A survey drone's nose carries its motor, electronics, camera and launch eye. Datum: thrust line; x forward, y left, z up, mm.

- Rear x 445: half width 84, z −75 to 98; slides 13 over a ring; M3 screws at x 451.5, y,z (±80,45) and (±53,−53).
- Front x 644: 78 round; firewall on four M3, 60 circle; motor screws bear on firewall, within 40.
- Hatch above x,z (461,66), (565,47), (584,68); 25 long knuckle centred at x 513, 2 mm pin 3.9 outside the skin at left rim; 6 × 3 magnets at (548,−47,52), (484,−56,64).
- Equipment tray: M3 at (470,±57), (559,±44), z −8.
- Belly tray: 64 × 70 at x 500; M3 lugs 9 wide at x 463.5, 536.5, z −62.
- Speed controller: 28 × 60, x 595, z −30.
- Cable clip: M3, right flank, x 586, z 29.
- Press-in threaded inserts: M3, 4 × 6, for firewall and both trays; M5, 6 × 10, for eye.
- M5 eye under x 633: 230 N, forward and 17° down.
- Admit 50 m³/h.
- Ten yearly.

So many mounts on a doubly curved skin suit powder-printed PA12: ten a year would not repay a mould, and every boss comes with the wall.

The skin is 1.3 mm. It grows to 2.8 mm under the hinge, along the chin and round the cheek grille, where openings or loads weaken it. The front wall is 3 mm, with a 40 mm bore so that the motor screws clamp metal only.

The launch pull has a forward part of 220 N, about 9.5 mm below the eye's seat. That tips the eye with 2.1 N m, so the chin is solid round it and up to the front wall.

Six chin slots and twelve slots in the left cheek give 5,430 mm² of inlet. Two ribs bridge the belly tray's lugs, posts carry the equipment tray, and a ledge takes the speed controller. A stop beside the hinge supports the open hatch.

The model, in FreeCAD:

```python
"""Nose."""

import math
import FreeCAD as App
import Part
from FreeCAD import Vector

BOND = 0.1  # glue line
HULL = [  # station, half width, keel, widest line, crown
    (-468, 4, 31, 37, 42), (-420, 17, 16, 37, 54), (-350, 34, -2, 36, 70), (-290, 47, -17, 35, 83),
    (-225, 60, -31, 34, 94), (-140, 75, -47, 33, 107), (-50, 87, -61, 32, 117), (60, 96, -72, 31, 125),
    (170, 99, -77, 29, 126), (270, 98, -79, 26, 123), (360, 93, -78, 22, 114), (445, 84, -75, 18, 98),
    (520, 73, -69, 12, 81), (590, 58, -57, 6, 62), (620, 49, -48, 3, 50), (644, 39, -39, 0, 39)]
FULLNESS = 2.35  # of the upper half of a section; 2 is an ellipse
NOSE_SEAM = 445
NOSE_END = HULL[-1][0]
NOSE_WALL = 1.3
NOSE_FRONT_T = 3
RING_LAP = 13
NOSE_SCREW_ANGLES = (70, -70, 140, -140)  # from the crown, all in the unbroken wall below the hatch
HATCH = [(461, 130), (461, 66), (565, 47), (584, 68), (584, 130)]  # the opening, from the side
HATCH_WALL = 2.8
HINGE_STATIONS, HINGE_STANDOFF, KNUCKLE_R, KNUCKLE_L, LUG_L = (485, 540), 3.9, 3.2, 25, 7
MAGNETS = [(548, -47, 52), (484, -56, 64)]
CLIP_AT, TOW_EYE_X, EYE_SEAT = (586, 29), 633, 2
EYE_BOSS_D, EYE_BOSS_H = 14, 14
INLET_X, INLET, INLET_PITCH = 580, (30, 9), (34, 12)  # cooling air, under the chin
GRILLE_AT, GRILLE_SLOT, GRILLE_PITCH, GRILLE_COUNT = (546, -6), (32, 11), (36, 15), (4, 3)  # the main inlet, low in the nose's left cheek
GRILLE_RIM = 8  # of the thick wall round its slots
FIREWALL_BOLTS, NOSE_BORE = 60, 40
TRAY_Z = -8
TRAY_FEET = [(x, side * y) for x, y in ((470, 57), (559, 44)) for side in (-1, 1)]
ESC = (60, 28, 11)
ESC_X = 595
LEDGE_Z = -30
LEDGE_T = 2
PAYLOAD_X = 500
PAYLOAD_BAY = (60, 66)
PAYLOAD_WALL = 2
PAYLOAD_LUGS = [PAYLOAD_X + way * 36.5 for way in (-1, 1)]
LUG_SEAT = -62
PAYLOAD_LUG_W, PAYLOAD_PLAY = 9, 0.3


def rad(angle):
    return math.radians(angle)


def polar(r, angle):
    return r * math.cos(rad(angle)), r * math.sin(rad(angle))


def block(xs, ys, zs):
    """A box between two values on each axis."""
    (x0, x1), (y0, y1), (z0, z1) = sorted(xs), sorted(ys), sorted(zs)
    return Part.makeBox(x1 - x0, y1 - y0, z1 - z0, Vector(x0, y0, z0))


def peg(d, start, way, length):
    """A cylinder that starts at a point."""
    return Part.makeCylinder(d / 2, length, Vector(start), Vector(way))


def slot(length, width, height):
    """A slot along x, centred on the z axis, that stands on the XY plane."""
    r = width / 2
    a = length / 2 - r
    outline = Part.Wire([
        Part.LineSegment(Vector(-a, -r, 0), Vector(a, -r, 0)).toShape(),
        Part.Arc(Vector(a, -r, 0), Vector(a + r, 0, 0), Vector(a, r, 0)).toShape(),
        Part.LineSegment(Vector(a, r, 0), Vector(-a, r, 0)).toShape(),
        Part.Arc(Vector(-a, r, 0), Vector(-a - r, 0, 0), Vector(-a, -r, 0)).toShape()])
    return Part.Face(outline).extrude(Vector(0, 0, height))


def grid(pitch, count):
    """The points of a grid centred on the origin."""
    return [((i - (count[0] - 1) / 2) * pitch[0], (j - (count[1] - 1) / 2) * pitch[1])
            for i in range(count[0]) for j in range(count[1])]


def hull_row(x):
    """Half width, keel, widest line and crown at a station, on a fair curve through HULL."""
    k = min(max(sum(r[0] <= x for r in HULL) - 1, 0), len(HULL) - 2)
    step = HULL[k + 1][0] - HULL[k][0]
    t = (x - HULL[k][0]) / step

    def slope(i, j):
        a, b = HULL[max(i - 1, 0)], HULL[min(i + 1, len(HULL) - 1)]
        return (b[j] - a[j]) / (b[0] - a[0]) * step

    return [(1 - t) ** 2 * ((1 + 2 * t) * HULL[k][j] + t * slope(k, j)) + t * t * ((3 - 2 * t) * HULL[k + 1][j] + (t - 1) * slope(k + 1, j)) for j in (1, 2, 3, 4)]


def hull_sizes(x, inset=0.0):
    """The same, inset square to the skin, with the fullness, which fades to a circle at the motor."""
    (width, keel, mid, crown), ahead = hull_row(x), hull_row(x + 1)
    width, keel, crown = (v + way * inset * math.hypot(1, w - v) for v, w, way in ((width, ahead[0], -1), (keel, ahead[1], 1), (crown, ahead[3], -1)))
    return width, keel, mid, crown, 2 + (FULLNESS - 2) * math.tanh(max(NOSE_END - x, 0) / 60)


def half_width(x, z):
    width, keel, mid, crown, n = hull_sizes(x)
    n, high = (n, crown - mid) if z > mid else (2, mid - keel)
    return width * (1 - (abs(z - mid) / high) ** n) ** (1 / n)


def spline(points, start, end):
    """A smooth cubic through points one parameter step apart, with given derivatives at its ends."""
    last = len(points) - 1
    slopes, shares = [start], [0.0]
    for k in range(1, last):
        shares.append(1 / (4 - shares[-1]))
        slopes.append(((points[k + 1] - points[k - 1]) * 3 - slopes[-1]) * shares[-1])
    slopes.append(end)
    for k in range(last - 1, 0, -1):
        slopes[k] = slopes[k] - slopes[k + 1] * shares[k]
    poles = [points[0], points[0] + start * (1 / 3)]
    poles += [points[k] * 2 - points[k + 1] + (slopes[k] * 2 + slopes[k + 1]) * (1 / 3) for k in range(1, last)]
    poles += [points[last] - end * (1 / 3), points[last]]
    curve = Part.BSplineCurve()
    curve.buildFromPolesMultsKnots(poles, [4] + [1] * (last - 1) + [4], [float(k) for k in range(last + 1)], False, 3)
    return curve.toShape()


def half_outline(x, inset, side):
    """One side of a section, from keel to crown."""
    width, keel, mid, crown, n = hull_sizes(x, inset)
    points = []
    for k in range(13):
        c, s = polar(1, 15 * k - 90)
        r = (abs(c) ** n + abs(s) ** n) ** (-1 / n) if s > 0 else 1
        points.append(Vector(x, side * width * c * r * (0 < k < 12), mid + s * r * (crown - mid if s > 0 else mid - keel)))
    return spline(points, *[Vector(0, way * side * width * math.pi / 12, 0) for way in (1, -1)])


def stations(aft, front, step=18):
    count = max(round((front - aft) / step), 2)
    return [aft + (front - aft) * k / count for k in range(count + 1)]


def hull(aft, front, inset=0.0):
    """The solid fuselage between two stations."""
    sections = [Part.Wire([half_outline(x, inset, side) for side in (1, -1)]) for x in stations(aft, front)]
    return Part.makeLoft(sections, True, False, False, 8)


def on_hull(x, angle):
    """The point of the skin at a station, at an angle from the crown toward the left, taken before the circle is stretched to the section, and the way out there."""
    def point(x, angle):
        width, keel, mid, crown, n = hull_sizes(x)
        s, c = polar(1, angle)
        r = (abs(c) ** n + abs(s) ** n) ** (-1 / n) if s > 0 else 1
        return Vector(x, width * c * r, mid + s * r * (crown - mid if s > 0 else mid - keel))

    along, around = point(x + 1, angle) - point(x - 1, angle), point(x, angle + 0.5) - point(x, angle - 0.5)
    return point(x, angle), along.cross(around).normalize()


def on_flank(x, z, side):
    """The point of the skin at a station and a height, and the way out there."""
    slope_x, slope_z = (half_width(x + 1, z) - half_width(x - 1, z)) / 2, half_width(x, z + 0.5) - half_width(x, z - 0.5)
    return Vector(x, side * half_width(x, z), z), Vector(-slope_x, side, -slope_z).normalize()


NOSE_SCREWS = [on_hull(NOSE_SEAM + RING_LAP / 2, angle) for angle in NOSE_SCREW_ANGLES]
CLIP_SCREW = on_flank(*CLIP_AT, -1)
TOW_EYE = on_hull(TOW_EYE_X, 180)[0] - Vector(0, 0, EYE_SEAT)


def hatch_hinge():
    """z along the pin, x out of the skin, y up the skin."""
    (x0, z0), (x1, z1) = HATCH[1:3]
    (a, out_a), (b, out_b) = (on_flank(x, z0 + (z1 - z0) * (x - x0) / (x1 - x0), 1) for x in HINGE_STATIONS)
    along = (b - a).normalize()
    out = out_a + out_b
    out = (out - along * out.dot(along)).normalize()
    return App.Placement((a + b) * 0.5 + out * HINGE_STANDOFF, App.Rotation(out, along.cross(out), along, "ZXY"))


HINGE = hatch_hinge()


def hatch_cutter():
    outline = Part.makePolygon([Vector(x, -100, z) for x, z in HATCH + HATCH[:1]])
    cutter = Part.Face(outline).extrude(Vector(0, 200, 0))
    lower = [e for e in cutter.Edges if e.BoundBox.YLength > 199 and e.CenterOfMass.z < 67]
    return cutter.makeFillet(6, lower)


def nose_skin(wall):
    return hull(NOSE_SEAM, NOSE_END).cut(hull(NOSE_SEAM - 2, NOSE_END - NOSE_FRONT_T, wall))


def air_windows():
    """Four air windows round the motor."""
    window = slot(24, 12, 5).rotated(Vector(0, 0, 0), Vector(0, 1, 0), 90).translated(Vector(NOSE_END - 5, 24, 0))
    return [window.rotated(Vector(0, 0, 0), Vector(1, 0, 0), angle) for angle in (0, 90, 180, 270)]


def payload_space(gap):
    """The room for the payload tray, with its two lugs."""
    length, width = [size + 2 * (PAYLOAD_WALL + gap) for size in PAYLOAD_BAY]
    bay = block((PAYLOAD_X - length / 2, PAYLOAD_X + length / 2), (-width / 2, width / 2), (LUG_SEAT - 30, LUG_SEAT + 20))
    bay = bay.makeFillet(4 + gap, [e for e in bay.Edges if e.BoundBox.ZLength > 1])
    lug_w = PAYLOAD_LUG_W + 2 * gap
    lugs = slot(PAYLOAD_LUGS[1] - PAYLOAD_LUGS[0] + lug_w, lug_w, 30).translated(Vector(PAYLOAD_X, 0, LUG_SEAT - 30))
    return [bay, lugs]


within = hull(NOSE_SEAM + 1, NOSE_END - 1, NOSE_WALL / 2)
doubler = nose_skin(HATCH_WALL).common(within)
nose = nose_skin(NOSE_WALL)
nose = nose.fuse(doubler.common(block((HINGE_STATIONS[0] - 12, HINGE_STATIONS[1] + 12), (0, 100), (25, 100))))  # under the hinge
nose = nose.fuse(doubler.common(block((PAYLOAD_LUGS[1], NOSE_END), (-20, 20), (-100, -33))))  # along the chin

grille = [slot(*GRILLE_SLOT, 100).rotated(Vector(0, 0, 0), Vector(1, 0, 0), -90).translated(Vector(GRILLE_AT[0] + x, 0, GRILLE_AT[1] + z))
          for x, z in grid(GRILLE_PITCH, GRILLE_COUNT)]
reach_x, reach_z = [(pitch * (count - 1) + size) / 2 + GRILLE_RIM for pitch, count, size in zip(GRILLE_PITCH, GRILLE_COUNT, GRILLE_SLOT)]
nose = nose.fuse(doubler.common(block((GRILLE_AT[0] - reach_x, GRILLE_AT[0] + reach_x), (0, 100), (GRILLE_AT[1] - reach_z, GRILLE_AT[1] + reach_z))))  # round the grille
nose = nose.cut(grille)
nose = nose.cut(hatch_cutter())

bore = peg(NOSE_BORE, (NOSE_END - 5, 0, 0), (1, 0, 0), 5)  # the motor's screws bear on the firewall itself
nose = nose.cut([bore] + air_windows())
bolts = [polar(FIREWALL_BOLTS / 2, angle) for angle in (45, 135, 225, 315)]
nose = nose.multiFuse([peg(9, (NOSE_END - 1, y, z), (-1, 0, 0), 8) for y, z in bolts])
nose = nose.cut([peg(4, (NOSE_END - 8, y, z), (1, 0, 0), 14) for y, z in bolts])

nose = nose.cut([slot(*INLET, 40).translated(Vector(INLET_X + x, y, -80)) for x, y in grid(INLET_PITCH, (2, 3))])
nose = nose.fuse(block((ESC_X - ESC[1] / 2, ESC_X + ESC[1] / 2), (-60, 60), (LEDGE_Z - LEDGE_T, LEDGE_Z)).common(within))  # ledge for the speed controller
for at in TRAY_FEET:
    nose = nose.fuse(peg(9, (*at, TRAY_Z), (0, 0, -1), 50).common(within))
    nose = nose.cut(peg(4, (*at, TRAY_Z), (0, 0, -1), 7))
for x in PAYLOAD_LUGS:  # the payload tray is screwed up against these two ribs, which bridge its lugs
    arch = block((x - 5, x + 5), [side * (PAYLOAD_LUG_W / 2 + PAYLOAD_PLAY) for side in (-1, 1)], (-90, LUG_SEAT))
    nose = nose.fuse(block((x - 4.5, x + 4.2), (-12, 12), (-90, LUG_SEAT + 8)).cut(arch).common(within))
    nose = nose.cut(peg(4, (x, 0, LUG_SEAT), (0, 0, 1), 8))
nose = nose.cut(payload_space(PAYLOAD_PLAY))

for x, y, z in MAGNETS:  # ledges for the hatch
    ledge = peg(9, (x, y, z - 6), (0, 0, 1), 6).fuse(block((x - 4.5, x + 4.5), (y, y - 18), (z - 6, z - 3)))
    nose = nose.fuse(ledge.common(within))
    nose = nose.cut(peg(6.2, (x, y, z), (0, 0, -1), 3))

for way in (-1, 1):  # hinge lugs
    ends = (way * (KNUCKLE_L / 2 + 0.4), way * (KNUCKLE_L / 2 + 0.4 + LUG_L))
    lug = peg(2 * KNUCKLE_R, (0, 0, ends[0]), (0, 0, way), LUG_L).fuse(block((-HINGE_STANDOFF - 1, 1), (-9, -1.2), ends))
    nose = nose.fuse(lug.transformed(HINGE.toMatrix()))
stop = block((-HINGE_STANDOFF - 1, -1), (-9, -KNUCKLE_R - 0.5), (-8, 8))  # the open hatch lies on this stop
nose = nose.fuse(stop.transformed(HINGE.toMatrix()))
pin_l = KNUCKLE_L + 2 * LUG_L + 2
pin = peg(2 * (1 + BOND), (0, 0, -pin_l / 2), (0, 0, 1), pin_l)
nose = nose.cut(pin.transformed(HINGE.toMatrix()))

at, out = CLIP_SCREW
nose = nose.fuse(peg(12, at - out * 0.7, out * -1, 1.8))  # flat seat for the cable clip
nose = nose.cut(peg(3.4, at - out * 4, out, 8))

chin_top = TOW_EYE.z + EYE_BOSS_H
nose = nose.fuse(block((TOW_EYE_X - EYE_BOSS_D / 2 - 2, NOSE_END), (-40, 40), (-60, chin_top)).common(within))  # round the tow eye the chin is solid, up to the front wall
nose = nose.fuse(block((ESC_X + ESC[1] / 2 + 4, TOW_EYE_X), (-2, 2), (-60, chin_top)).common(within))
nose = nose.fuse(peg(EYE_BOSS_D, TOW_EYE, (0, 0, 1), EYE_BOSS_H - 1))
nose = nose.cut(peg(6, TOW_EYE, (0, 0, 1), EYE_BOSS_H + 1))
nose = nose.cut([peg(3.4, at - out * 4, out, 8) for at, out in NOSE_SCREWS])

result = nose.removeSplitter()
Part.show(result)
```
